Needed: a part for each end of a servo motor's stator core, to keep the winding off the steel and in place. Heights are from the core's end face, radii from the axis.
- Core: twelve teeth 13 wide, flaring inside radius 52 to shoes 22 wide at radius 49.5, slot bottoms at radius 73, bore radius 48.5; six 3 mm holes at radius 76.5.
- Paper slot liners, 0.25 thick, stand 3 out of the slots.
- Coils: 1.32 mm wire pulled tight round each tooth, building up at the heads by about 5.5 beside the bore, 10 at radius 70 and 8 at the slot bottoms.
- Frame bore: radius 80.
- At the rear end a ring-shaped bus holder rests at height 14, with a skirt outside radius 75, a floor at height 15.5 over the coils, and a key 5.9 wide and 3 deep at the top. The same part should serve the front.
- 155 °C, then varnish.
- 12,000 a year.

Bare steel edges would cut the enamel, so each tooth gets a saddle 5 mm high with its upper edges rounded to 2 mm. The saddle's straight sides are 3 mm high, exactly what the paper liners lap, and no gap is left in the insulation.

An outer wall 14 mm high and an inner flange 11 mm high keep the coil between them. The inner flange starts at radius 49.2, clear of the bore. The outer wall also carries the bus holder, with a notch for its key; at the front end the notch is simply unused.

I mould it in glass-filled PPS for heat and stiffness. The saddles are cored from below to 2 mm walls so that they do not sink. Six 2.4 mm pegs sit loosely in the 3 mm holes, because a ring this wide varies as it shrinks. The liners' laps do the final centring.

CAD program (build123d, mm):

```python
"""End insulator. Carries the slots' outline on past the stack's end, inside the liners' laps, and keeps each coil between two walls."""

from math import cos, radians, sin
from build123d import *

TEETH = 12
TOOTH_W, TOOTH_FROM, SLOT_R, SHOE_W, SHOE_AT = 13, 52, 73, 22, 49.5
PEG_R, PEG_D, PEG_L, PEGS = 76.5, 3, 4, 6
PEG_PLAY = 0.6  # takes up the scatter of the moulded ring; the liners' laps centre its saddles on the teeth
LINER_LAP = 3
INSULATOR_R, INSULATOR_WALL, SADDLE_H, COIL_WALL_H = 79, 2, 5, 14
COIL_FLANGE_AT, COIL_FLANGE_W, COIL_FLANGE_H = 49.2, 19, 11
HOLDER_KEY_W = 6
HOLDER_KEY_H = 3


def polar(radius, angle):
    return radius * cos(radians(angle)), radius * sin(radians(angle))


def circle_of(radius, count, start=0):
    return [polar(radius, start + k * 360 / count) for k in range(count)]


PEG_HOLES = circle_of(PEG_R, PEGS)


def half_section(points):
    """The half section of a round piece, from (radius, z) points."""
    with BuildSketch(Plane.XZ) as section:
        with BuildLine():
            Polyline(points, close=True)
        make_face()
    return section.sketch


def rounded_box(x0, x1, y0, y1, corner, plane):
    with BuildSketch(plane) as box:
        with Locations(((x0 + x1) / 2, (y0 + y1) / 2)):
            RectangleRounded(abs(x1 - x0), abs(y1 - y0), corner)
    return box.sketch


def discs(points, d, plane):
    with BuildSketch(plane) as spots:
        with Locations(points):
            Circle(d / 2)
    return spots.sketch


def level(z):
    return Plane.XY.offset(z)


outer, half, saddle = SLOT_R + INSULATOR_WALL, COIL_FLANGE_W / 2, TOOTH_W / 2
shoe = SHOE_AT + (TOOTH_FROM - SHOE_AT) * (SHOE_W - COIL_FLANGE_W) / (SHOE_W - TOOTH_W)
with BuildPart() as tooth:
    with BuildSketch(Plane.YZ.offset(TOOTH_FROM - 1)) as section:
        Rectangle(TOOTH_W, SADDLE_H, align=(Align.CENTER, Align.MIN))
        fillet(section.vertices().group_by(Axis.Y)[-1], SADDLE_H - LINER_LAP)
    extrude(amount=SLOT_R - TOOTH_FROM + 2)
    with BuildSketch():
        Polygon((COIL_FLANGE_AT, -half), (shoe, -half), (TOOTH_FROM, -saddle), (TOOTH_FROM, saddle), (shoe, half), (COIL_FLANGE_AT, half), align=None)
    extrude(amount=COIL_FLANGE_H, taper=0.6)
    extrude(rounded_box(TOOTH_FROM, SLOT_R, INSULATOR_WALL - saddle, saddle - INSULATOR_WALL, 1, Plane.XY), SADDLE_H - INSULATOR_WALL, taper=2, mode=Mode.SUBTRACT)
with BuildPart() as insulator:
    revolve(half_section([(SLOT_R, 0), (INSULATOR_R, 0), (INSULATOR_R, INSULATOR_WALL), (outer, INSULATOR_WALL), (outer - 0.13, COIL_WALL_H), (SLOT_R + 0.13, COIL_WALL_H)]), Axis.Z)
    with PolarLocations(0, TEETH):
        add(tooth.part)
    # The notch takes the bus holder's key
    extrude(rounded_box(-HOLDER_KEY_W / 2 - 0.1, HOLDER_KEY_W / 2 + 0.1, SLOT_R - 2, outer + 2, 0.5, level(COIL_WALL_H)), -HOLDER_KEY_H - 0.3, taper=1, mode=Mode.SUBTRACT)
    extrude(discs(PEG_HOLES, PEG_D - PEG_PLAY, Plane.XY), -PEG_L, taper=1)

result = insulator.part
```
